This is the first moving shell of a painting robot's hollow wrist. It joins two axes that cross at 60° in point P, which is the datum. Both end faces are square to their axis, 48 mm from P.

- Each end takes a bearing of 116 mm outside diameter. From the face inward come a 2 mm spigot, the 8 mm bearing and a 0.5 mm shim; the stack must be clamped by 0.02 mm.
- Rear neighbour: 144 mm across, eight M4 on a 130 mm circle, the first 22.5° from the plane of the axes. Front neighbour: 146 mm across, six M3 on a 137 mm circle, the first 45° anticlockwise from the inside of the bend, as one looks at the front face.
- Two bevel gears of 111 mm diameter go in from the ends and mesh inside.
- A gauge's 3 mm pin enters from the side, 5 mm from the rear face and, in the same view, 90° anticlockwise from the inside of the bend.
- The inside is packed with grease through an M10x1 plug.

Loads are 108 N m of twist and about 90 N m of bending. Outside are paint mist and solvent. 200 a year.

Strength doesn't decide here. A 145 mm tube with a 124 mm bore sees under 1 MPa from either load. Weight at the end of the arm does, so the shell is aluminium A356. At 200 a year it is sand cast on its side round one core, with walls of 10.5 mm.

The body is a plain 60° bend from face to face. Near each end the core narrows to 108 mm, which leaves metal for the M4 and M3 threads outside the bearing. Both ends are then faced and bored to 112 mm, so the 111 mm gears pass.

The bearing seats are 116 mm across and 10.48 mm deep. The stack is 10.5 mm, so the next piece clamps it by 0.02 mm. The grease port sits on a small boss and is drilled 18 mm deep, right through the wall. The gauge hole is reamed 5 mm deep, so it stays blind. Paint protects the outside.

The model, in CadQuery:

```python
"""J4 housing."""

import math
import cadquery as cq

WRIST_SLANT = 60
SHIM, NIP = 0.5, 0.02  # a shim is picked to measure, in steps of 0.02; spigot, bearing and shim together are so much longer than their seat is deep
LEAD = 0.5  # lead-in chamfer
PITCH = {3: 0.5, 4: 0.7}
TAP_DRILL = {3: 2.5, 4: 3.3}
DRILL_POINT = 140
JIG_POINT = 118

PLUG_THREAD = 10
PLUG_LENGTH = 8
OUTER_BEARING_OUTSIDE = 116
OUTER_SEAT = 38
GAUGE_HOLE = (3, 5)  # each wrist axis is at zero when a gauge's two pins enter a hole on either side of its seam
J4_HOUSING, J4_HOUSING_END, J4_HOUSING_ROOM, J4_HUB_CIRCLE = 145, 48, 124, 130
J5_RING_CIRCLE = 137


def polar(radius, angle):
    return radius * math.cos(math.radians(angle)), radius * math.sin(math.radians(angle))


def circle_of(count, diameter, start=0.0):
    return [polar(diameter / 2, start + 360 * k / count) for k in range(count)]


def turned(profile):
    """A round piece about z, from the (r, z) corners of its half section."""
    return cq.Workplane("XZ").polyline(profile).close().revolve(360, (0, 0, 0), (0, 1, 0)).solids().val()


def placed(tool, plane, points=((0, 0),)):
    """The tool at each of the points of a plane."""
    return cq.Workplane("XY").newObject([tool.moved(plane.location * cq.Location((x, y, 0))) for x, y in points])


def drilled(d, depth, point=DRILL_POINT):
    r = d / 2
    tip = r / math.tan(math.radians(point / 2))
    return turned([(0, 0.5), (r, 0.5), (r, -depth), (0, -depth - tip)])


def tapped(size, thread, d, depth):
    """A tapped blind hole; d: the drill."""
    r = d / 2
    tip = r / math.tan(math.radians(DRILL_POINT / 2))
    return turned([(0, 0.5), (size / 2, 0.5), (size / 2, -thread), (r, -thread), (r, -depth), (0, -depth - tip)])


def screw_hole(size):
    thread = 2 * size + 1
    return tapped(size, thread, TAP_DRILL[size], thread + 2.5 * PITCH[size])


BEND_RADIUS = J4_HOUSING_END / math.tan(math.radians(WRIST_SLANT / 2))
SIN, COS = math.sin(math.radians(WRIST_SLANT)), math.cos(math.radians(WRIST_SLANT))
J4_END = cq.Plane((0, 0, -J4_HOUSING_END), (1, 0, 0), (0, 0, -1))
J5_END = cq.Plane((J4_HOUSING_END * SIN, 0, J4_HOUSING_END * COS), (COS, 0, -SIN), (SIN, 0, COS))
J4_HUB_SCREWS, J5_RING_SCREWS = circle_of(8, J4_HUB_CIRCLE, 22.5), circle_of(6, J5_RING_CIRCLE, 45)
J4_PLUG_FACE = cq.Plane((-8, -73, -3), (1, 0, 0), (0, -1, 0))
J4_PORT_DEPTH = 18  # right through the cast wall
BEVEL_WAY = 112  # the outer bevel gears pass through this bore


def bend(d, first=0.0, last=WRIST_SLANT):
    """Part of a ring that begins along z at the J4 end and bends toward +x."""
    start = cq.Plane((0, 0, -J4_HOUSING_END), (-1, 0, 0), (0, 0, 1))
    return (
        cq.Workplane(start)
        .circle(d / 2)
        .revolve(last - first, (-BEND_RADIUS, 0, 0), (-BEND_RADIUS, -1, 0))
        .rotate((BEND_RADIUS, 0, -J4_HOUSING_END), (BEND_RADIUS, 1, -J4_HOUSING_END), first)
    )


# housing with the plug's boss, which has 8 degrees of draft
draft = math.tan(math.radians(8))
boss = turned([(0, 0), (9 + 2 * draft, 0), (9 + 16 * draft, -14), (0, -14)])
part = bend(J4_HOUSING).union(placed(boss, J4_PLUG_FACE), clean=False)

# the room inside stops 14 short of either end
room = bend(J4_HOUSING_ROOM, 1, WRIST_SLANT - 1)
for end in (J4_END, J5_END):
    room = room.cut(cq.Workplane(end).workplane(offset=-14).circle(J4_HOUSING).extrude(20), clean=False)

# bevel gear bore and outer bearing seat at either end
seat_r = OUTER_BEARING_OUTSIDE / 2
seat_floor = OUTER_SEAT - SHIM + NIP - J4_HOUSING_END
bore = turned([
    (0, LEAD),
    (seat_r + 2 * LEAD, LEAD),
    (seat_r, -LEAD),
    (seat_r, seat_floor),
    (BEVEL_WAY / 2, seat_floor),
    (BEVEL_WAY / 2, -16),
    (0, -16),
])
for end in (J4_END, J5_END):
    room = room.union(placed(bore, end), clean=False)
part = part.cut(room, clean=False)

# J4 hub screws and J5 ring screws
part = part.cut(placed(screw_hole(4), J4_END, J4_HUB_SCREWS), clean=False)
part = part.cut(placed(screw_hole(3), J5_END, J5_RING_SCREWS), clean=False)

# a tapped passage for an M10x1 plug
port = tapped(PLUG_THREAD, PLUG_LENGTH + 2, PLUG_THREAD - 1, J4_PORT_DEPTH)
part = part.cut(placed(port, J4_PLUG_FACE), clean=False)

# gauge hole
gauge_plane = cq.Plane((0, J4_HOUSING / 2, 5 - J4_HOUSING_END), (0, 0, 1), (0, 1, 0))
part = part.cut(placed(drilled(*GAUGE_HOLE, point=JIG_POINT), gauge_plane), clean=False)

result = part
```
